A 1.6 mm sampling probe parks in this cell, where it is rinsed and from which it draws reagent. Put the origin at the parked tip, z up the probe and y to the back. The cell hangs under a metal block whose underside is at z = 14, with M3 threads at x = ±6.5, y = 8. From below, a hand-turned M8 x 0.75 holder brings up a slit septum, 5 x 1.5 mm, lying 5.2 mm above the holder's head; it must be squeezed by 10 to 15%. A 1.6 x 1 mm O-ring seals the probe at the top. Reagent and drain tubes have 1/4-28 flat-bottom fittings and come from the back. A cover leaves 22 mm of width and 6.5 mm in front of the axis. The liquids are salt solutions near room pressure; 300 cells a year.

With the cover off, acrylic lets the user see bubbles and dirt, and it stands up to salt solutions. At 300 a year the cell is milled, as a block of 20 x 19 x 25 mm.

The probe's bore is 2 mm, drilled from both ends. That leaves 0.2 mm round the probe, so little reagent rinses it fast. Reagent enters 8.5 mm above the tip and leaves 0.5 mm below it, so it washes down the outside. The two ports are 9 mm apart, which leaves 2.6 mm between their threads.

Below, the holder's hole ends at a ceiling 6.5 mm above the underside. That gives the septum 6.5 - 5.2 = 1.3 mm, a squeeze of 13%. A small funnel there guides the returning probe.

At the top a 3.3 mm seat leaves the O-ring 0.85 mm beside the probe, a squeeze of 15%, and the metal block closes it. The two screws pass right through, so no thread in the acrylic carries the clamping.

The model, in CadQuery:

```python
"""Wash cell."""

import cadquery as cq

FOOT_Z = 14
CELL_HALF, CELL_Y, CELL_LOW, CELL_BORE, CELL_PORTS = 10, (-6, 13), -11, 2, (-0.5, 8.5)
SEAL_SEAT = (3.3, 1.4)
SEPTUM_Z = -4.5
HOLDER_THREAD = (8, 4.2)
HOLDER_TAPPED = 5.3
CELL_SCREWS = [(-6.5, 8), (6.5, 8)]
PORT_D = 6.35
PORT_DRILL = 5.45
PORT_THREAD = 6.5
PORT_DEEP = 8
CHANNEL = 1
CLEARANCE = {2.9: 3.2, 3: 3.4, 4: 4.5}
PITCH = {3: 0.5, 4: 0.7, 8: 0.75, 12: 1}
FUNNELS = (1.5, 0.5)
GLAND_D = HOLDER_THREAD[0] - PITCH[8]

bottom = cq.Workplane("XY", origin=(0, 0, CELL_LOW))
septum = cq.Workplane("XY", origin=(0, 0, SEPTUM_Z))
top = cq.Workplane("XY", origin=(0, 0, FOOT_Z))
back = cq.Workplane("XZ", origin=(0, CELL_Y[1], 0)).pushPoints([(0, z) for z in CELL_PORTS])

cell = (
    bottom.center(0, sum(CELL_Y) / 2)
    .rect(2 * CELL_HALF, CELL_Y[1] - CELL_Y[0])
    .extrude(FOOT_Z - CELL_LOW)
    .edges("|Z")
    .fillet(1)
)

# gland and its thread
cell = cell.cut(bottom.circle(GLAND_D / 2).extrude(SEPTUM_Z - CELL_LOW))
cell = cell.cut(bottom.circle(HOLDER_THREAD[0] / 2).extrude(HOLDER_TAPPED))

# bore, with a funnel above the septum and a seal seat at the top
funnel = cq.Solid.makeCone(
    CELL_BORE / 2 + FUNNELS[1], CELL_BORE / 2, FUNNELS[1], pnt=cq.Vector(0, 0, SEPTUM_Z)
)
cell = cell.cut(septum.circle(CELL_BORE / 2).extrude(FOOT_Z - CELL_LOW))
cell = cell.cut(cq.Workplane(obj=funnel))
cell = cell.cut(top.circle(SEAL_SEAT[0] / 2).extrude(-SEAL_SEAT[1]))

# clamp screws
cell = cell.cut(bottom.pushPoints(CELL_SCREWS).circle(CLEARANCE[3] / 2).extrude(FOOT_Z - CELL_LOW))

# ports
for d, deep in ((CHANNEL, CELL_Y[1]), (PORT_DRILL, PORT_DEEP), (PORT_D, PORT_THREAD)):
    cell = cell.cut(back.circle(d / 2).extrude(deep))

result = cell
```
